- Leads wash liquid from a tank to a pump, through a dry machinery bay.
- Datum: dry face of the tank's bulkhead, a 2 mm stainless sheet with a 60.5 mm hole on the pipe's axis.
- The pump's hose tail lies on the same axis and starts 825 mm from the datum.
- A reinforced hose of 60 mm bore joins pipe and tail; it needs 40 mm of lap on each, and must keep the pump's vibration off the bulkhead.
- On the wet side a strainer box leaves 118 mm in front of the bulkhead.
- Flow 210 L/min of alkaline detergent at up to 80 °C, under slight suction.
- The joint at the bulkhead must be tight for good.
- 60 needed a year.

Stock stainless pipe of 60.3 x 2 mm fits both the hole and the hose, so one straight sawn length of 304 does the job. Its 56.3 mm bore has an area of 2,490 mm², and 210 L/min flows through it at 1.4 m/s, slow enough for a suction line.

I make it 815 mm long. It passes the 2 mm bulkhead and stands 8 mm into the tank, which leaves an edge to weld round. The other end stops 20 mm short of the pump's tail, so only the hose bridges the gap and takes up vibration and small errors of alignment. That end stays plain: the hose stretches over it by 0.3 mm and a clip holds it. The pipe is passivated after welding.

CAD program (OpenSCAD, mm):

```openscad
/*
Suction pipe.

z runs from the hose end, 805 mm from the datum, to the end in the tank.
TANK_Y (the datum) and PIPE_END (the hose end) count from the machine's front.
*/

$fn = 96;

SUCTION_PIPE = [60.3, 2];
TANK_Y = 545;
PIPE_END = 1350;

d = SUCTION_PIPE[0];
wall = SUCTION_PIPE[1];
length = PIPE_END - TANK_Y + 10;

linear_extrude(height = length)
    difference() {
        circle(d = d);
        circle(r = d / 2 - wall);
    }
```
